The liquid tank of a spray drone hangs from the hub by four screws, and each screw needs something to hold it at the tank. No screw may open a way to the liquid.

Datum: the outside of the tank's flat roof. The tank is HDPE with a 3 mm wall, and a 16 mm hole will be drilled for each lug. The hub's flat underside is 21 mm above the roof and should rest on the lug. An M5 screw comes straight down and reaches 10 mm below the hub's underside. It goes into a brass insert, 6 mm across and 10 mm long, which is set hot.

The full tank weighs about 11 kg, and a hard landing pulls down at ten times that: 270 N a lug. Fertiliser and pesticides, -15 to 40 °C. The yearly need is 400.

A lug that is welded in needs no seal, and only the same plastic welds well to the tank. So it is HDPE, turned from bar in one chucking. Being round, it can be spin welded.

A 15.8 mm spigot, 3 mm long, centres it in the 16 mm hole and ends flush inside the roof. The body is 24 mm across, so its shoulder welds to the roof over a ring of 251 mm². At 270 N that is only 1.1 MPa.

The body is 21 mm high, to meet the hub, so the tank is clamped solidly and can't swing on its screws.

The insert's hole is 12 mm deep, 2 mm deeper than the insert, which leaves room for displaced plastic. It is 6.4 mm wide, for a common M5 insert about 7 mm over its knurl. In a hole just as wide as the insert no plastic would flow into the knurl, and the insert could pull out. The brief's 6 mm insert would be loose in this hole, and 6 mm leaves only 0.5 mm of brass round an M5 thread. So the insert's designer is asked for the 7 mm one, still 10 mm long. Round its knurl, 270 N shears 220 mm² of plastic (π x 7 x 10) at only 1.2 MPa. Below the drill's point about 10 mm of solid plastic remains, so the liquid stays sealed off.

The part in CadQuery (millimetres):

```python
"""Tank lug. A blind boss that is welded into the tank's roof, so that no screw reaches the liquid."""

import cadquery as cq

RUN_OUT = 2  # a blind hole is drilled so much deeper than its thread
LOWER_Z = 665
LEAD_IN = 0.5
TANK_WALL = 3
TANK_TOP = 644
LUG_D = 24
LUG_SPIGOT = 16
LUG_H = LOWER_Z - TANK_TOP
INSERT_HOLE = 6.4  # for an M5 insert about 7 mm over its knurl, which is set hot
INSERT_L = 10
WELD_PLAY = 0.2


def turned(points):
    """A solid turned about Z from half a section."""
    return cq.Workplane("XZ").polyline(points).close().revolve(360, (0, 0), (0, 1))


def drilled(d, depth):
    """A blind hole that goes down from z = 0, and ends in the drill's point."""
    return turned([(0, 0), (d / 2, 0), (d / 2, -depth), (0, -depth - 0.3 * d)])


LUG_PROFILE = [
    (LUG_D / 2, LUG_H),
    (LUG_D / 2, 0),
    ((LUG_SPIGOT - WELD_PLAY) / 2, 0),
    ((LUG_SPIGOT - WELD_PLAY) / 2, LEAD_IN - TANK_WALL),
    ((LUG_SPIGOT - WELD_PLAY) / 2 - LEAD_IN, -TANK_WALL),
]

lug = turned([(0, LUG_H), *LUG_PROFILE, (0, -TANK_WALL)])
lug = lug.cut(drilled(INSERT_HOLE, INSERT_L + RUN_OUT).translate((0, 0, LUG_H)))

result = lug
```
